Please design the rear cover of a robot arm's last joint, the one that turns the picking tool. Technicians open it to reach the servo board and set its encoder rings.

Measure from the drive's seat, z 0, with the joint's axis as z and the housing's neck toward −x. The cast housing is a plain barrel 70 mm in diameter. It is open on the +x side beyond the plane x 16, from z −23 to −85, and its whole rear end is open at z −85. Seen from the side, the opening's two corners at x 16, at z −23 and z −85, are rounded to 6 mm. Two M2.5 threads lie in the x 16 face, at y ±26.5, z −56, and point along x.

Behind the seat stand a 51 mm motor sleeve to z −43, a 50 mm board at z −65, and leads that turn at z −77. The air is humid and fruit juice drips. Yearly need: 20.

Side and rear open together, so one piece that comes off sideways bares the whole board. It is a side shell with a full round end: from x 16 outward along the barrel, and all of the barrel behind z −85. The end is slightly domed with an 11 mm edge radius, so drips run off, and closes at z −104.

I sinter it from PA12 and paint it. Twenty a year can't carry a mould, and the powder supports the deep hollow end while it prints. The wall is 2.5 mm.

Two screws draw it against the x 16 face. Each has a solid post with a 5.3 mm pocket for its head and a 2.9 mm hole, so all but the head's outer edge lies below the surface. The rear edge keeps 0.4 mm from the casting, so only one face decides the fit. Foam 1 mm thick lies in a rebate round the edge, squeezed by 0.3, and seals that gap too.

The part in CadQuery (millimetres):

```python
"""Wrist cap."""

import math
import cadquery as cq

d, sleeve = 70, 51  # housing, motor sleeve
cut, window, cap_m, cap_y, dome = 16, 23, 2.5, 26.5, 19  # the cap's opening and screws
rear, chin, cap_z = 85, -80, -56
SHELL_WALL = 2.5
CAP_GAP, SEAL_W, SEAL_T, REBATE = 0.4, 1.5, 1, 0.7  # foam strip in the edge of each cap
CLEAR = {2: 2.4, 2.5: 2.9, 3: 3.4, 4: 4.5, 5: 5.5, 6: 6.6, 8: 9}
CAP_HEAD = {2: 3.8, 2.5: 4.5, 3: 5.5, 4: 7, 5: 8.5, 6: 10, 8: 13}
SIDES = (-1, 1)


def cap_holes(x):
    return cq.Workplane("YZ", origin=(x, 0, 0)).pushPoints([(s * cap_y, cap_z) for s in SIDES])


def barrel(inset=0, start=0):
    """A housing's barrel with its cap, or a room inset from it."""
    r, end = d / 2 - inset, -rear - dome + inset
    edge = 11 - inset  # radius between the barrel and its dome
    dome_r = (r**2 + 4**2) / (2 * 4)  # the dome rises 4 from its middle to the barrel
    drop = math.sqrt((dome_r - edge) ** 2 - (r - edge) ** 2)
    k = dome_r / (dome_r - edge)
    return (
        cq.Workplane("XZ")
        .moveTo(0, start)
        .lineTo(r, start)
        .lineTo(r, end + dome_r - drop)
        .tangentArcPoint((k * (r - edge), end + dome_r - k * drop), relative=False)
        .tangentArcPoint((0, end), relative=False)
        .close()
        .revolve(360, (0, 0), (0, 1))
    )


def cap_zone(out=0, back=0):
    """The stepped part of a housing that its cap takes, seen from the side."""
    x, low, top, step, far = cut + out, chin + out, -window - back, -rear - back, 200
    return (
        cq.Workplane("XZ")
        .polyline([(far, top), (x, top), (x, step), (low, step), (low, -far), (far, -far)])
        .close()
        .extrude(d, both=True)
        .edges("|Y")
        .fillet(6)
    )


def cap_band(room=0):
    """The foam strip along the inside of a cap's edge, or with room its rebate."""
    squeeze, inner = SEAL_T - REBATE, SHELL_WALL - 0.05
    return (
        barrel(inner - SEAL_W - room / 2)
        .cut(barrel(inner + room))
        .intersect(cap_zone(-squeeze, -squeeze))
        .cut(cap_zone(REBATE, REBATE))
    )


posts = cap_holes(cut).circle(1.7 * cap_m).extrude(d / 2, both=True)
room = barrel(SHELL_WALL, -window - SHELL_WALL - CAP_GAP).cut(posts)

cap = (
    barrel()
    .cut(room)
    .intersect(cap_zone(back=CAP_GAP))
    .cut(cap_band(0.1))
    .cut(cq.Workplane("XY").circle((sleeve + 2) / 2).extrude(-(window + 2 * SHELL_WALL)))
    .cut(cap_holes(cut + SHELL_WALL).circle((CAP_HEAD[cap_m] + 0.8) / 2).extrude(20))
    .cut(cap_holes(cut).circle(CLEAR[cap_m] / 2).extrude(20 + SHELL_WALL))
)

result = cap
```
